Air and vacuum reach the bearings of a floating quartz glass slider through two rings of 3 mm hose. Design the piece that lies on the glass and carries the eight hose tees of these rings.

Heights count from the glass, radii from the slider's middle:

- Tees: 7 mm square, glued on at radius 91 and 99 mm, with the hoses leaving 3.5 mm above their base
- M4 threads in the glass, in axes turned -90, 30 and 150°: (108,0), (121,±43)
- Sample table in the middle: full depth out to radius 80 mm; beyond that its three lugs pass 8 mm above the glass, over the inner hose ring
- Mirror bars: inner faces 108 mm out at -30, 90 and 210°
- Bearing notches in the glass: from radius 140 mm on the thread axes

To lift the table off, M3 screws press on it at radius 86 mm. Use is at 20 °C, transport at 0 to 40 °C. Ten a year.

Nine screws tie this sheet to quartz, which hardly grows. The outer ones sit 128 mm from the middle. Over 20 K, stainless sheet would pull there by 128 x 16.5e-6 x 20 = 0.04 mm; Invar moves about 0.003 mm. So it is Invar, laser-cut, and painted white except where the tees are glued.

Thickness is 2 mm. The hose's top then lies 2 + 3.5 + 1.5 = 7 mm above the glass and passes 1 mm under the table's lugs. A 3 mm sheet would leave no gap.

The bore of 164 mm clears the table by 2 mm and leaves sheet under the lifting screws. The outline is a triangle with its sides 105 mm from the middle, 3 mm short of the mirrors, and its corners cut at 132 mm, short of the bearing notches. That leaves a band 23 mm wide at the narrowest place, enough for both rings of tees.

Screw holes are 4.5 mm. Each corner also has two open slots, 5 mm wide.

CAD program (CadQuery, mm):

```python
"""Deck."""

from math import cos, radians, sin
import cadquery as cq

COS30 = cos(radians(30))
CLEAR = {2.5: 2.9, 3: 3.4, 4: 4.5, 5: 5.5, 6: 6.6, 12: 14}
CORNER_ANGLES = (-90, 30, 150)
DECK_T, DECK_SIDE, DECK_CORNER, DECK_BORE = 2, 105, 132, 164
DECK_SLOT_R, DECK_SLOT_Y, DECK_SLOT_W = 109, 11, 5
DECK_SCREWS = [(108, 0), (121, -43), (121, 43)]


def polar(angle, x, y):
    """The point (x, y) turned about the origin."""
    a = radians(angle)
    return x * cos(a) - y * sin(a), x * sin(a) + y * cos(a)


def clipped_triangle(side, corner):
    """Outline of a triangle with its corners cut off, by the distances of its sides and cut corners from the middle."""
    y = (side - corner / 2) / COS30
    return [polar(a, corner, s * y) for a in CORNER_ANGLES for s in (-1, 1)]


DECK_HOLES = [polar(a, *p) for a in CORNER_ANGLES for p in DECK_SCREWS]

deck = (
    cq.Workplane("XY")
    .polyline(clipped_triangle(DECK_SIDE, DECK_CORNER))
    .close()
    .extrude(DECK_T)
    .edges("|Z")
    .fillet(5)
    .faces(">Z")
    .workplane(origin=(0, 0, 0))
    .hole(DECK_BORE)
    .pushPoints(DECK_HOLES)
    .hole(CLEAR[4])
)

slots = (
    cq.Workplane("XY")
    .pushPoints([(DECK_CORNER, -DECK_SLOT_Y), (DECK_CORNER, DECK_SLOT_Y)])
    .rect(2 * (DECK_CORNER - DECK_SLOT_R), DECK_SLOT_W)
    .extrude(DECK_T)
    .edges("|Z")
    .fillet(1)
)
for angle in CORNER_ANGLES:
    deck = deck.cut(slots.rotate((0, 0, 0), (0, 0, 1), angle))

result = deck
```
